A wok burner gets its 11 kW from 36 equal flames, each fed with natural gas at 2 kPa and drawing in its own air. Each sits in a threaded hole, M5 × 0.5, through a 6 mm steel plate over the gas room; the holes are 16 mm apart one way and 21 mm the other, and air must rise between them. The plate reaches about 180 °C. A drum can come down to 36 mm above it, with the burner off. Jets have to come out from above for cleaning. That makes 18,000 a year.

Each flame is 0.31 kW. Gas at 2 kPa leaves a small hole at about 73 m/s, and 0.159 mm² × 73 m/s × 0.8 × 34 MJ/m³ gives 0.32 kW, so the orifice is 0.45 mm.

So fine a hole must be short. Wider drillings from both ends leave a land of about 1.4 mm. Above it the gas shoots through a 2 mm throat into a 5.1 mm mixing bore, and pulls in air through a 3 mm cross hole 6 mm above the plate.

C360 brass drills cleanly at this size and turns fast from bar, which matters at 18,000 a year. It is well below its melting point here.

The jet stands 22 mm high, 14 mm under the drum's lowest place. Its 10 mm head leaves 6 mm to its neighbour for rising air. The mouth is broached for a 5 mm hexagon key, so no spanner has to fit between the jets.

The part in FreeCAD (millimetres):

```python
"""Jet."""

from math import radians, tan
import FreeCAD as App
import Part
from FreeCAD import Vector

JET_H, JET_HEAD_D, JET_HEAD_H, JET_D = 22, 10, 9, 8
JET_THREAD, JET_THREAD_PITCH, JET_THREAD_L, JET_RELIEF_W = 5, 0.5, 6, 0.9
JET_BORE, JET_BORE_DEPTH, JET_THROAT_D, JET_THROAT_DEPTH, JET_AIR_D, JET_AIR_AT = 5.1, 20, 2, 22.5, 3, 6
JET_KEY, JET_KEY_DEPTH = 5, 5  # the port is a socket for a hexagon key
JET_FEED_D, JET_FEED_DEPTH, JET_ORIFICE = 2.5, 3, 0.45  # 36 jets burn 11 kW of natural gas at 2 kPa


def relief_d(d, pitch):
    """Of the groove behind a thread."""
    return round(d - 1.45 * pitch, 1)


RIGHT = Vector(1, 0, 0)


def turn(*profile):
    """Revolves a profile of (diameter, z) about Z."""
    points = [Vector(d / 2, 0, z) for d, z in profile]
    section = Part.Face(Part.makePolygon(points + points[:1]))
    return section.revolve(Vector(0, 0, 0), Vector(0, 0, 1), 360)


def drilled(d, z0, z1, point=118):
    """A blind hole from z0 to z1, with the drill's point beyond."""
    way = Vector(0, 0, 1 if z1 > z0 else -1)
    hole = Part.makeCylinder(d / 2, abs(z1 - z0), Vector(0, 0, z0), way)
    tip = Part.makeCone(d / 2, 0, d / 2 / tan(radians(point / 2)), Vector(0, 0, z1), way)
    return hole.fuse(tip)


def hexagon(af, z0, z1):
    corner = Vector(af / 2 / tan(radians(60)) * 2, 0, z0)
    corners = [App.Rotation(Vector(0, 0, 1), 60 * i).multVec(corner) for i in range(6)]
    section = Part.Face(Part.makePolygon(corners + corners[:1]))
    return section.extrude(Vector(0, 0, z1 - z0))


neck, floor, relief = JET_H - JET_HEAD_H, JET_H - JET_BORE_DEPTH, relief_d(JET_THREAD, JET_THREAD_PITCH)
jet = turn((0, -JET_THREAD_L), (JET_THREAD - 1, -JET_THREAD_L), (JET_THREAD, 0.5 - JET_THREAD_L), (JET_THREAD, -JET_RELIEF_W), (relief, -JET_RELIEF_W), (relief, 0),
           (JET_D, 0), (JET_D, neck - 1), (JET_HEAD_D, neck), (JET_HEAD_D, JET_H - 2), (JET_HEAD_D - 3, JET_H), (0, JET_H))
jet = jet.cut(drilled(JET_BORE, JET_H, floor))
jet = jet.cut(hexagon(JET_KEY, JET_H - JET_KEY_DEPTH, JET_H))
jet = jet.cut(drilled(JET_THROAT_D, JET_H, JET_H - JET_THROAT_DEPTH))
jet = jet.cut(drilled(JET_FEED_D, -JET_THREAD_L, JET_FEED_DEPTH - JET_THREAD_L))
jet = jet.cut(Part.makeCylinder(JET_ORIFICE / 2, floor + JET_THREAD_L, Vector(0, 0, -JET_THREAD_L)))
jet = jet.cut(Part.makeCylinder(JET_AIR_D / 2, 2 * JET_D, Vector(-JET_D, 0, JET_AIR_AT), RIGHT))

result = jet.removeSplitter()
Part.show(result)
```
